- Holds three antennas at the tail of a quadcopter, 1,000 a year.
- Datum: midway between two round posts, at their feet; x aft, z up, mm.
- Posts: 6 across, 28 tall, at y = ±19, between two decks. The lower deck ends at x = 6, the upper by x = 7. The mount goes on from above before the upper deck, by hand, and must not rattle.
- A battery plug fills the space ahead of x = -5.2 between the posts.
- Video antenna: 150 long, leaning 27° back, on a 1/4-36 jack with a hexagon 8 across and 2 thick. Screwing the antenna on must not turn the jack.
- Satellite module: 26 × 26 × 7, facing the sky within 20°, with a lead at its forward edge.
- Control antenna: 150 long, level across the tail, in a soft sleeve 4 across and 36 long, with a lead 1.2 thick near its middle.
- Vibration from four rotors; sun and dust.

Three antennas at three angles make a shape that would need several slides in a mould, too much tool for 1,000 a year. I print it in PA12 powder, sleeves upright, and dye it black.

Two sleeves of 6.5 mm bore slide over the posts. Printed bores vary, so three short ribs near each end reach 0.15 mm into the post's surface and are crushed as the mount is pushed down. That takes up the play without a screw. The sleeves are 27.5 mm tall, 0.5 mm less than the posts. The printer's error is 0.2 to 0.3 mm, so a sleeve of the posts' full 28 mm could hold the upper deck off its post; at 27.5 mm at least 0.2 mm stays free.

The jack passes a 2.5 mm shelf that leans back 27°. A hexagon pocket below it, 8.3 mm across, keeps the jack from turning. Behind it a tray with a 26.4 mm square pocket slopes 17° for the satellite module, with a notch for its lead. The module is glued in, as the pocket is open above and leaves it 0.2 mm of play a side.

The control antenna lies through two eyes of 4.4 mm bore. A bead in each narrows to 3.5 mm and bites the soft sleeve. A 1.8 mm slit along the eyes lets the antenna's lead pass when it is pushed in from the side.

The part in build123d (millimetres):

```python
"""Tail mount."""

from build123d import *

BAY_H = 28
STANDOFF_D = 6
STANDOFF_AT = [(-169, 23), (-65.5, 23), (65.5, 23), (165, 19)]
TAIL_X, TAIL_Y = STANDOFF_AT[-1]
SLEEVE_D, SLEEVE_PLAY, TAIL_WALL = 10.5, 0.5, 2.5
SLEEVE_H = BAY_H - 0.5  # a sleeve printed 0.3 mm tall still clears the upper deck
RIBS, RIB_D, RIB_L, RIB_CRUSH, RIB_INSET = 3, 1.2, 4, 0.15, 4  # short ribs at both ends of each sleeve are crushed on its standoff by a thumb's push
TAIL_SIDE = [(0, 6), (0, 25.6), (3, 25.6), (29, 12.4), (30.5, 9), (28, 2.4), (10, 3)]
TAIL_PLAN = [(0, 21.5), (12, 17), (30.5, 14.5)]
SMA_AT, ANTENNA_LEAN = (16, 0, 19), 27
SMA_D = 6.35
SMA_AF = 8
SMA_HEX = 2
SMA_BOSS, SMA_PLAY = 13, 0.3  # a hexagon pocket under the shelf keeps the jack from turning
TRAY_AT, TRAY_SLOPE, TRAY_W, TRAY_H = (42.2, 0, 6.8), 17, 29, 9
GPS_W = 26
GPS_H = 7
DIPOLE_AT = (17, 0, 0.5)
DIPOLE_BODY = (4, 36)
EYE_D, EYE_Y = 8, (12.5, 17)
EYE_PLAY, EYE_SLIT, BEAD_GRIP = 0.4, 1.8, 0.5  # the dipole's lead passes the slit; a bead in each eye bites its soft sleeve
UP = (Align.CENTER, Align.CENTER, Align.MIN)


def revolved(points):
    """A solid of revolution about z through (diameter, z)."""
    with BuildPart() as solid:
        with BuildSketch(Plane.XZ):
            Polygon(*[(d / 2, z) for d, z in points], align=None)
        revolve(axis=Axis.Z)
    return solid.part


SHELF = Location(SMA_AT, (0, ANTENNA_LEAN, 0))
TRAY = Location(TRAY_AT, (0, TRAY_SLOPE, 0))

plan = lambda inset: [(x, y - inset) for x, y in TAIL_PLAN] + [(x, inset - y) for x, y in reversed(TAIL_PLAN)]
with BuildPart() as hollow:
    with BuildSketch(Plane.XY.offset(-BAY_H)):
        Polygon(*reversed(plan(TAIL_WALL)), align=None)
    extrude(amount=2 * BAY_H)
    split(bisect_by=Plane(SHELF).offset(-TAIL_WALL), keep=Keep.BOTTOM)
with BuildPart() as mount:
    with BuildSketch(Plane.XZ):
        Polygon(*reversed(TAIL_SIDE), align=None)
    extrude(amount=TAIL_Y + SLEEVE_D, both=True)
    with BuildSketch():
        Polygon(*reversed(plan(0)), align=None)
    extrude(amount=BAY_H, mode=Mode.INTERSECT)
    add(hollow.part, mode=Mode.SUBTRACT)
    with BuildSketch(Plane(TRAY)):
        RectangleRounded(TRAY_W, TRAY_W, 2)
    extrude(amount=-TRAY_H)
    with BuildSketch(Plane(TRAY).offset(-GPS_H)):
        RectangleRounded(GPS_W + 0.4, GPS_W + 0.4, 1)
    extrude(amount=2 * GPS_H, mode=Mode.SUBTRACT)
    with Locations(TRAY * Pos(-GPS_W / 2, 0, -GPS_H)):
        Box(2 * TAIL_WALL, 12, 4, align=UP, mode=Mode.SUBTRACT)  # way for the module's lead
    with BuildSketch(Plane(SHELF).offset(-TAIL_WALL)):
        Circle(SMA_BOSS / 2)
        RegularPolygon((SMA_AF + SMA_PLAY) / 2, 6, major_radius=False, mode=Mode.SUBTRACT)
    extrude(amount=-SMA_HEX)
    with Locations(SHELF):
        Cylinder((SMA_D + SMA_PLAY) / 2, 3 * TAIL_WALL, mode=Mode.SUBTRACT)
    with Locations(*[(DIPOLE_AT[0], side * sum(EYE_Y) / 2, DIPOLE_AT[2]) for side in (-1, 1)]):
        Cylinder(EYE_D / 2, EYE_Y[1] - EYE_Y[0], rotation=(90, 0, 0))
    bore, bead, middle = DIPOLE_BODY[0] + EYE_PLAY, DIPOLE_BODY[0] - BEAD_GRIP, sum(EYE_Y) / 2
    half = [(bore, middle - 1.5), (bead, middle - 0.3), (bead, middle + 0.3), (bore, middle + 1.5), (bore, TAIL_Y), (0, TAIL_Y)]
    with Locations(Location(DIPOLE_AT, (90, 0, 0))):
        add(revolved([(d, -y) for d, y in reversed(half)] + half), mode=Mode.SUBTRACT)
        Box(EYE_D, EYE_SLIT, 2 * TAIL_Y, align=(Align.MAX, Align.CENTER, Align.CENTER), mode=Mode.SUBTRACT)
    with Locations((0, -TAIL_Y), (0, TAIL_Y)):
        Cylinder(SLEEVE_D / 2, SLEEVE_H, align=UP)
        Cylinder((STANDOFF_D + SLEEVE_PLAY) / 2, BAY_H, align=UP, mode=Mode.SUBTRACT)
        Cone(STANDOFF_D / 2 + 0.75, STANDOFF_D / 2, 0.75, align=UP, mode=Mode.SUBTRACT)
        with Locations((0, 0, RIB_INSET), (0, 0, SLEEVE_H - RIB_INSET)), PolarLocations((STANDOFF_D + RIB_D) / 2 - RIB_CRUSH, RIBS):
            add(revolved([(0, -RIB_L / 2), (RIB_D, 0), (0, RIB_L / 2)]))

result = mount.part
```
